The whole weight of a drone's cargo box hangs from its top panel. Seen from above, with the datum at the box's centre and the front at −y, four brackets are screwed on with M3 screws at x = ±55 and ±89, y = ±128. Four leads enter through a grommet for a 10 mm hole at (−108, −132). The side walls' inner faces are at x = ±129, with 3.2 mm rivets at y = −130, 0 and 130. The front panel's inner face is at y = −149, with rivets at x = −105, 0 and 105. The door closes at y = 149 and is held by two M3 screws at x = ±27. All these edge fixings lie 10 mm below the top. The box weighs about 5.4 kg with its 3 kg of cargo, and a hard landing puts about 310 N on each bracket. It works outdoors, and 100 are built a year.

The panel has to offer a fixing face to all four walls, which makes it a shallow pan. I cut it from 1 mm 5052-H32 on the laser and bend up four flanges of 16 mm. They also stiffen the sheet between the brackets.

- The pan is 258 × 298 mm outside, so it fits inside the walls.
- The flanges stop short of the corners, so the bends don't meet and nothing needs welding.
- One millimetre is too thin to tap. The eight bracket holes are 4.2 mm for clinched M3 nuts, and two more in the rear flange take the door's screws. Each bracket screw sees about 155 N in a landing.
- Rivet holes are 3.3 mm, 10 mm from the outer face.

The pan is drawn with its flanges upward and is turned over when fitted, so the grommet's hole appears at x = +108.

The model, in FreeCAD:

```python
"""Box roof."""

import math
import FreeCAD as App
import Part
from FreeCAD import Vector

CLINCH_NUT = {3: (6.3, 1.5, 4.2), 4: (7.9, 2, 5.4)}  # across, high, shank
RAIL_X = 72
HANGER_Y = 140
BRACKET_Y = 128
HANGER_SCREW = 17
HANGER_POSTS = [(sx * RAIL_X + dx, sy * HANGER_Y) for sx in (-1, 1) for sy in (-1, 1) for dx in (-HANGER_SCREW, HANGER_SCREW)]
BRACKET_SCREWS = [(x, math.copysign(BRACKET_Y, y)) for x, y in HANGER_POSTS]
BOX_W = 260
BOX_L = 300
BOX_T = 1
BOX_FLANGE = 16
RIVET_HOLE = 3.3
RIVET_EDGE = 10
SIDE_RIVETS, FRONT_RIVETS = (-130, 0, 130), (-105, 0, 105)
ROOF_LOCKS = (-27, 27)
LEAF_XS = (-109, 109)
FLOOR_RIVETS = (12, 21)
BOX_LEAD_AT, BOX_GROMMET = (-108, -132), 10


def flange(origin, outward, length, height, t):
    """A flange bent up from the edge of a sheet that lies on z = 0, with an inner radius of one thickness."""
    out = Vector(*outward)
    along = out.cross(Vector(0, 0, 1))
    start = Vector(*origin) - along * (length / 2)

    def point(x, z):
        return start + out * x + Vector(0, 0, z)

    def bend(radius):
        d = radius * math.sqrt(0.5)
        return Part.Arc(point(0, 2 * t - radius), point(d, 2 * t - d), point(radius, 2 * t)).toShape()

    profile = Part.Wire([
        bend(2 * t),
        Part.LineSegment(point(2 * t, 2 * t), point(2 * t, height)).toShape(),
        Part.LineSegment(point(2 * t, height), point(t, height)).toShape(),
        Part.LineSegment(point(t, height), point(t, 2 * t)).toShape(),
        bend(t),
        Part.LineSegment(point(0, t), point(0, 0)).toShape(),
    ])
    return Part.Face(profile).extrude(along * length)


PAN_X, PAN_Y = BOX_W / 2 - BOX_T, BOX_L / 2 - BOX_T
PAN_FLAT_X, PAN_FLAT_Y = PAN_X - 2 * BOX_T, PAN_Y - 2 * BOX_T
PAN_NOTCH = 2
FLOOR_HOLES = [(x, BOX_L / 2 - y) for x in LEAF_XS for y in FLOOR_RIVETS]


def pan_holes(roof):
    """The holes in a pan's flanges: (outward way, place along the flange, diameter). The roof is turned over about y."""
    sides = [((sx, 0), y, RIVET_HOLE) for sx in (-1, 1) for y in SIDE_RIVETS]
    return sides + [((0, -1), x, RIVET_HOLE) for x in FRONT_RIVETS] + [((0, 1), x, CLINCH_NUT[3][2]) for x in ROOF_LOCKS if roof]


def pan_floor(roof):
    floor = Part.makeBox(2 * PAN_FLAT_X, 2 * PAN_FLAT_Y, BOX_T, Vector(-PAN_FLAT_X, -PAN_FLAT_Y, 0))
    if roof:
        holes = [(x, y, CLINCH_NUT[3][2]) for x, y in BRACKET_SCREWS]
        holes.append((-BOX_LEAD_AT[0], BOX_LEAD_AT[1], BOX_GROMMET))
    else:
        holes = [(x, y, RIVET_HOLE) for x, y in FLOOR_HOLES]
    return floor.cut([Part.makeCylinder(diameter / 2, 3 * BOX_T, Vector(x, y, -BOX_T)) for x, y, diameter in holes])


roof = True

flanges = []
for side in (-1, 1):
    flanges.append(flange((side * PAN_FLAT_X, 0, 0), (side, 0, 0), 2 * (PAN_FLAT_Y - PAN_NOTCH), BOX_FLANGE, BOX_T))
    flanges.append(flange((0, side * PAN_FLAT_Y, 0), (0, side, 0), 2 * (PAN_FLAT_X - PAN_NOTCH), BOX_FLANGE, BOX_T))
pan = pan_floor(roof).multiFuse(flanges).removeSplitter()

holes = []
for (x, y), along, diameter in pan_holes(roof):
    at = Vector(x * PAN_X if x else along, y * PAN_Y if y else along, RIVET_EDGE)
    holes.append(Part.makeCylinder(diameter / 2, 2 * BOX_T, at, Vector(-x, -y, 0)))
pan = pan.cut(holes)

result = pan
Part.show(result)
```
